- Keeps rain out of an equipment bay on a vehicle's deck, under a sheet metal hood that is taken off for service.
- The hood's lower edge is 3 mm thick. It forms a rectangle 380 mm wide and 337 mm long outside, and stops 3.4 mm above the flat deck on its own feet.
- Measured from the hood's front face: a hatch ends 4 mm ahead of it, and the deck's opening runs from 124 to 332 mm behind it, 334 mm wide.
- The hood's feet stand directly against the outside of its left and right sides.
- The gasket is glued to the deck and stays there when the hood comes off.
- Outdoor use, with repeated opening. 40 a year.

The gap is fixed at 3.4 mm, so the gasket's free thickness sets the squeeze. I take 5 mm closed-cell EPDM foam: (5 − 3.4) / 5 = 32%, enough to follow a welded hood's edge without lifting it.

The band is 11.5 mm wide, and 10.5 mm at the sides, so the 3 mm edge still lands on foam if the hood goes back a little off. At the sides the band can't pass the hood's outside, because the feet are there, so its spare width lies inward. A frame 380 mm wide just fills what lies between the feet, and a foot comes down on foam if hood or gasket sits off to one side. So the frame stops 1 mm short of the feet at the left and at the right, which makes it 378 mm wide and still leaves 2 mm of the hood's 3 mm edge on foam. At the front it reaches 3 mm ahead, just short of the hatch. At the rear the deck's opening ends close to the hood, so the band shifts outward and reaches 7 mm behind it.

It is one closed frame, laser-cut from sheet. There is no joint to leak, and no die to buy for 40 pieces.

The part in OpenSCAD (millimetres):

```openscad
// Hood gasket. The deck's top is at z = 386 and the hood's front face at y = 338; +y points to the rear.

$fn = 96;

DECK_Z = 386;
HOOD_GASKET = 5;
HOOD_X = 190;
HOOD_FRONT = 338;
HOOD_REAR = 675;

front = HOOD_FRONT - 3;
rear = HOOD_REAR + 7;
width = 11.5;
room = 1;  // to the hood's feet, on each side
eps = 0.01;

module rect(u0, u1, v0, v1, r) {
    translate([u0 + r, v0 + r])
        offset(r = r)
            square([u1 - u0 - 2 * r, v1 - v0 - 2 * r]);
}

difference() {
    translate([0, 0, DECK_Z])
        linear_extrude(HOOD_GASKET)
            rect(room - HOOD_X, HOOD_X - room, front, rear, 1.5);
    translate([0, 0, DECK_Z - eps])
        linear_extrude(HOOD_GASKET + 2 * eps)
            rect(width - HOOD_X, HOOD_X - width, front + width, rear - width, 2);
}
```
